Fitters must get at the electrics of a slope mower by taking off one cover, which closes the box from above and behind. It lies between side walls 617.2 mm apart; with x rearward from the lid's front edge and z up from the box's floor, their rim runs level at z 280 to x 80, slopes to x 155, z 218, then drops to z -18. M8 screws come through each wall at (75, 268), (144, 211) and (143, 96), and M5 screws hold the lid's front at x 13, 100 and 285 mm either side of centre. A 22 mm stop switch sits on the slope, 38 mm down from its top edge and 50 mm right of centre. Expect rain, hosing and branches; 500 a year.

Lid, slope and back form one strip of 1.52 mm DC01, which bends cleanly and leaves no seam across the top for rain. Two long bends give the profile, about 40° down from the lid and then upright. A pressed cover would need a die for only 500 pieces a year.

The cover is 0.4 mm clear of each wall, so it drops in after coating. That leaves a slit along each wall where some rain and hose water gets in; foam strips on the walls close it beside the lid, and the box's floor has a drain hole at each side. Flanges folded inward at the slope and the back take the six M8 screws in weld nuts; nobody has to reach inside with a spanner. The slope's flange has an ear at each end, because two screws on each side lie beyond the ends of its fold. The lower ear reaches close to the back: its rear edge stands 8.3 mm behind the centre of the 10.5 mm nut hole, just beyond the weld nut's corners at 8.1 mm. That leaves 3.0 mm of metal behind the hole and clears the back by 1.2 mm. With the edge only 2.0 mm from the centre, the hole would break out by 3.2 mm and the nut would lack a full seat.

The back's flanges reach down exactly to the box's floor. The cover therefore stands by itself while the screws go in. The lid has four 5.5 mm holes, and the stop switch gets a 22.4 mm hole.

CAD program (CadQuery, mm):

```python
"""Rear cover. Lid, slope and back of the electrics box; the back is plain, and its flanges stand on the floor while the screws are out.
Drawn in its place on the mower: the lid's front edge lies at x = 349, the box's floor at z = 270, and y runs to the right from the centre."""

from math import atan2, cos, radians, sin, tan
import cadquery as cq

UP = (0, 0, 1)
AHEAD = (-1, 0, 0)
SKIN_T = 1.52
FRAME_T = 3.42
BEND_R = {SKIN_T: 1.5, FRAME_T: 3.5}
CLEAR = {3: 3.4, 4: 4.5, 5: 5.5, 6: 6.6, 8: 9, 10: 11}
NUT_PILOT = {5: 7, 6: 8, 8: 10.5, 12: 14.8}  # the sheet's hole for a DIN 929 weld nut
WALL_Y = 312
TOP_Z = 550
TAIL_X = 504
INSIDE_Y = WALL_Y - FRAME_T
BOX_X = 349
FLOOR_Z = 270
SHOULDER_X = 429
SHOULDER_Z = 488
TAIL_LOW_Z = 252
COVER_SCREWS = [(424, 538), (493, 481), (492, 366)]
LID_SCREW_X, LID_SCREW_Y = 362, (-285, -100, 100, 285)
STOP_Y, STOP_DOWN_SLOPE = 50, 38
COVER_PLAY = 0.4

t, knee = SKIN_T, BEND_R[SKIN_T] + SKIN_T


def flange(sheet, edge, start, end, blade):
    """Folds a square flange off the sheet. On the plane `edge`, x is the fold's outer corner line,
    y runs into the sheet and z up the flange; the fold goes from start to end, and blade is the flat of the flange."""
    place = cq.Location(edge)
    notch = (
        cq.Workplane("XY")
        .box(end - start + 2 * t, knee + 1, t, centered=False)
        .translate((start - t, -1, 0))
    )
    reliefs = (
        cq.Workplane("XY")
        .pushPoints([(start - t / 2, knee), (end + t / 2, knee)])
        .slot2D(2 * t, t, 90)
        .extrude(t)
    )
    outer_mid = knee - knee * cos(radians(45))
    inner_mid = knee - BEND_R[t] * cos(radians(45))
    fold = (
        cq.Workplane("YZ", origin=(start, 0, 0))
        .moveTo(knee, 0)
        .threePointArc((outer_mid, outer_mid), (0, knee))
        .lineTo(t, knee)
        .threePointArc((inner_mid, inner_mid), (knee, t))
        .close()
        .extrude(end - start)
        .union(blade)
    )
    return (
        sheet.cut(notch.union(reliefs).val().moved(place))
        .union(fold.val().moved(place))
    )


TAIL_SLOPE = atan2(TOP_Z - SHOULDER_Z, TAIL_X - SHOULDER_X)
TAIL_DOWN = cq.Vector(cos(TAIL_SLOPE), 0, -sin(TAIL_SLOPE))
TAIL_OUT = cq.Vector(sin(TAIL_SLOPE), 0, cos(TAIL_SLOPE))
STOP_AT = cq.Vector(SHOULDER_X, STOP_Y, TOP_Z) + TAIL_DOWN * STOP_DOWN_SLOPE
SKIN_Y = INSIDE_Y - COVER_PLAY

# half of the bent skin: back, slope and lid
inner_tail = (TAIL_X - t, SHOULDER_Z - t * tan((radians(90) - TAIL_SLOPE) / 2))
inner_shoulder = (SHOULDER_X - t * tan(TAIL_SLOPE / 2), TOP_Z - t)


def bend(x, z):
    return cq.selectors.NearestToPointSelector((x, -SKIN_Y / 2, z))


cover = (
    cq.Workplane("XZ")
    .polyline([
        (TAIL_X, TAIL_LOW_Z + 2), (TAIL_X, SHOULDER_Z), (SHOULDER_X, TOP_Z), (BOX_X, TOP_Z),
        (BOX_X, TOP_Z - t), inner_shoulder, inner_tail, (TAIL_X - t, TAIL_LOW_Z + 2),
    ])
    .close()
    .extrude(SKIN_Y)
    .edges(bend(TAIL_X, SHOULDER_Z)).fillet(knee)
    .edges(bend(SHOULDER_X, TOP_Z)).fillet(knee)
    .edges(bend(*inner_tail)).fillet(BEND_R[t])
    .edges(bend(*inner_shoulder)).fillet(BEND_R[t])
)

ears = [(16, knee), (78, knee), (78, 4.5), (97.5, 4.5), (107, 16), (92, 25), (2, 25), (-8, 13), (1, 4.5), (16, 4.5)]  # the lower one's rear edge is upright, 1.2 clear of the back
ear = (
    cq.Workplane("XZ")
    .polyline([(-u, v) for u, v in ears])
    .close()
    .extrude(-t)
    .edges("|Y").filter(lambda e: e.Center().z > 10).fillet(5)
    .edges(cq.selectors.NearestToPointSelector((-97.5, t / 2, 4.5))).fillet(4)
    .edges(cq.selectors.NearestToPointSelector((-1, t / 2, 4.5))).fillet(3)
)
cover = flange(cover, cq.Plane((SHOULDER_X, -SKIN_Y, TOP_Z), -TAIL_DOWN, -TAIL_OUT), -78, -16, ear)

back_flange = (
    cq.Workplane("XY")
    .box(430 - FLOOR_Z, t, 24 - knee, centered=False)
    .translate((FLOOR_Z, 0, knee))
    .edges("|Y and >Z").fillet(4)
)
cover = flange(cover, cq.Plane((TAIL_X, -SKIN_Y, 0), UP, AHEAD), FLOOR_Z, 430, back_flange)

nut_holes = (
    cq.Workplane("XZ", origin=(0, -SKIN_Y, 0))
    .pushPoints(COVER_SCREWS)
    .circle(NUT_PILOT[8] / 2)
    .extrude(-t)
)
cover = cover.cut(nut_holes).mirror("XZ", union=True)

lid_holes = (
    cq.Workplane("XY", origin=(0, 0, TOP_Z))
    .pushPoints([(LID_SCREW_X, y) for y in LID_SCREW_Y])
    .circle(CLEAR[5] / 2)
    .extrude(-t)
)
stop_hole = (
    cq.Workplane(cq.Plane(STOP_AT, (0, 1, 0), TAIL_OUT))
    .circle(22.4 / 2)  # IEC 60947-5-1 mounting hole
    .extrude(-t)
)

result = cover.cut(lid_holes).cut(stop_hole)
```
